The motor of our small electric slider sits in a sleeve that is open at the back. This piece shuts it against dry dust, at 5 to 40 °C.

Heights are from the machine's bed, widths from the centreline. The sleeve's end is 40 mm wide and runs from 0.5 to 46 mm high, with a 1.5 mm wall. Its ports for four M3 screws lie 16.3 mm either side, at heights of 4.25 and 42.25 mm.

The motor's lead, 8.6 mm thick, comes out on the centreline at height 16 mm. It ends in a plug 22 mm wide and 11 mm high, which must pass through this piece when the motor is changed. A slit rubber grommet will be moulded to suit your opening. A cable tie behind it passes any pull on the lead to this piece.

Sliders stand side by side, 45 mm for each. We build 10,000 a year.

The plug sets the opening. At 23 x 13 mm it leaves 0.5 mm at each side of the plug and 1 mm above and below. It is centred on the lead, 16 mm above the bed, so the lead runs straight out. Its straight sides also keep the grommet from turning.

Everything else is a flat plate with holes, so it is pierced and blanked from 2 mm 5052-H32 sheet. At 10,000 a year a simple die pays. Tumbling takes off the burr that would cut the grommet, and the plate is then anodised.

The outline is 40 x 45.5 mm, like the sleeve's end, so the lower edge also stays 0.5 mm off the bed. The four screw holes are 3.4 mm for M3. Each keeps 2 mm of metal to the nearest edge, as much as the sheet is thick, so piercing does not bulge the edge.

The part in build123d (millimetres):

```python
"""End cover, drawn lying flat: X is the width from the centreline, Y the height from the machine's bed
(the names that end in _Z are such heights), and Z the thickness, outward from the sleeve's end."""

from build123d import *

WIDTH, HEIGHT = 40, 46
SOLE_GAP = 0.5  # only the body touches the machine's bed
MID_Z = (HEIGHT + SOLE_GAP) / 2
CLEAR = {2: 2.4, 2.5: 2.9, 3: 3.4}  # clearance holes by thread
END_T = 2
END_R = 1
CORNER_R = 0.5
COVER_HOLES = [(y, MID_Z + z) for y in (-16.3, 16.3) for z in (-19, 19)]
LEAD_Z = 16
GROMMET_W, GROMMET_H, GROMMET_R = 23, 13, 2  # its opening lets the plug through


def motor_outline(radius=CORNER_R):
    with BuildSketch() as outline, Locations((0, MID_Z)):
        RectangleRounded(WIDTH, HEIGHT - SOLE_GAP, radius)
    return outline.sketch


with BuildPart() as cover:
    extrude(motor_outline(END_R), END_T)
    with Locations(*COVER_HOLES):
        Hole(CLEAR[3] / 2)
    with BuildSketch(), Locations((0, LEAD_Z)):
        RectangleRounded(GROMMET_W, GROMMET_H, GROMMET_R)
    extrude(amount=END_T, mode=Mode.SUBTRACT)

result = cover.part
```
